- Cross member of a crate clamp: it carries the sliding jaw and hangs from two guided carriages.
- Datum: its own middle; y along it.
- Carriage plates lie on its top, with 9 mm holes at y = ±81 and ±169.
- The jaw plate, 380 mm wide, lies on its inner side, with 9 mm holes at y = ±30, ±125 and ±158. That row runs 25 mm below the carriage plates, and the jaw's face stands 25 mm from their row of holes.
- An air cylinder pulls the jaw with 1,680 N, 45 mm above the jaw's row of holes. The crate pushes back 191 mm below it.
- Customers shift and change jaws. Dusty air.
- Needed: 400 a year.

Both rows of holes lie 25 mm from the neighbouring face, which suits a 50 × 50 mm section with a slot in the middle of each side. Extruded 6063-T6 profile with 10 mm slots comes that way from stock. The ten M8 screws go into nuts that slide in the slots, so the beam needs no drilling and a jaw can be shifted later.

- **Length, 440 mm:** the outermost screws are at ±169 mm, so 51 mm remains beyond them and each nut has full slot on both sides.
- **Twist:** cylinder and crate turn the beam with 1,680 × (0.045 + 0.191) = 396 N m. It bears on the carriage plates with one edge, 23 mm from the four top screws, as the profile's corners are cut by 2 mm, so each nut is pulled with 396 / (4 × 0.023) = 4.3 kN. Whether the slots' lips hold that for long is to be tested.
- **Making:** one saw cut at each end and a 0.5 mm chamfer, so that the ends do not cut hands. No tooling is needed.

The model, in CadQuery:

```python
"""Moving beam, about its own middle. Here it runs along z, which is the brief's y, and y is up."""

import math
import cadquery as cq

EDGE_BREAK = 0.5
PROFILE, SLOT, SLOT_ROOM, SLOT_LIP, SLOT_FLOOR = 50, 10, 20, 5, 15  # slotted profile 50 x 50, slot 10
BEAM_LENGTH = 440


def profile_section():
    """The outline and the hollows of the slotted profile."""
    half, lip, floor = PROFILE / 2, PROFILE / 2 - SLOT_LIP, PROFILE / 2 - SLOT_FLOOR
    slot = [(half, SLOT / 2), (lip, SLOT / 2), (lip, SLOT_ROOM / 2), (floor + 5, SLOT_ROOM / 2), (floor, SLOT / 2)]
    quarter = [(half, 2 - half), *((x, -y) for x, y in slot), *slot[::-1], (half, half - 2)]
    edge = [
        *quarter,
        *((-y, x) for x, y in quarter),
        *((-x, -y) for x, y in quarter),
        *((y, -x) for x, y in quarter),
    ]
    side = 10 / math.sqrt(2)
    return (
        cq.Workplane("XY", origin=(0, 0, -BEAM_LENGTH / 2))
        .polyline(edge)
        .close()
        .pushPoints([(0, 0)])
        .polygon(8, 10)
        .rarray(35, 35, 2, 2)
        .rect(side, side)
    )


length = BEAM_LENGTH

part = profile_section().extrude(length)
result = part.faces("<Z or >Z").edges().chamfer(EDGE_BREAK)
```
